Low in each side wall of an air shower, a return grille swings into the chamber on two hinges 200 mm apart, and the 1.21 mm stainless wall needs backing there so that it doesn't bend when someone leans on the open grille: allow 100 N downward at its free edge, 624 mm from the pins. The hinges' M4 screws come through the wall from the chamber at 165, 195, 365 and 395 mm above the concrete, on a line 42 mm beside the grille's opening. Behind the wall there is room from the floor tray's edge at 60 mm up to a deck at 540 mm, and sideways from the opening to a bend in the wall 74 mm beyond the screws; 800 a year are needed.

On an open grille, 100 N at the edge pulls the upper hinge off the wall with 100 x 624 / 200 = 312 N and presses the lower one in. Thin sheet alone would buckle in and out at the two hinges. A post behind both makes them work against each other through one stiff piece.

It is a channel of 1.21 mm stainless steel, laser-cut and folded, then spot-welded to the wall of the same sheet. With a 26 mm web and 22 mm legs its second moment of area is about 4000 mm⁴; a flat strip of that width and thickness has under 4.

The length of 470 mm uses the height between floor and deck, with 5 mm free at each end. So the load spreads into the wall well above and below the hinges.

The web has four 5.4 mm holes with M4 self-clinching nuts. The grille can then be screwed on from the chamber, with no hand behind the wall.

The model, in OpenSCAD:

```openscad
// Grille post. Carries the grille's hinges from floor to deck, so that a hand on the open grille doesn't bend the wall.
// It is drawn lying down: y runs up the wall from the post's middle, 300 mm above the concrete, and the web lies on the wall at z = 0.

$fn = 96;

SHEET = 1.21;
CLINCH_4 = 5.4;  // hole for a self-clinching M4 nut
BASE_H = 40;
FLANGE = 20;
Z_DECK = 540;
Z_GRILLE = 280;
BUTT_PITCH = 200;
BUTT_HOLES = 30;
GRILLE_POST_W = 26;
GRILLE_POST_D = 22;
GRILLE_POST_L = 470;
GRILLE_POST_Z = (BASE_H + FLANGE + Z_DECK) / 2;  // the post's middle above the concrete
eps = 0.01;

// A rectangle that stands on the x axis, with its two lower corners rounded.
module trough(width, height, r) {
    hull() {
        for (i = [-1, 1])
            translate([i * (width / 2 - r), r])
                circle(r);
        translate([-width / 2, height - 1])
            square([width, 1]);
    }
}

// The section of a channel in sheet t; radius is the inner radius of its bends.
module channel(t, width, height, radius) {
    difference() {
        trough(width, height, radius + t);
        translate([0, t])
            trough(width - 2 * t, height - t + eps, radius);
    }
}

module post() {
    difference() {
        rotate([90, 0, 0])
            linear_extrude(GRILLE_POST_L, center = true)
                channel(SHEET, GRILLE_POST_W, GRILLE_POST_D, SHEET);

        // Screws of the two butts
        for (i = [-1, 1], j = [-1, 1])
            translate([0, Z_GRILLE - GRILLE_POST_Z + i * BUTT_PITCH / 2 + j * BUTT_HOLES / 2, -1])
                cylinder(d = CLINCH_4, h = SHEET + 2);
    }
}

post();
```
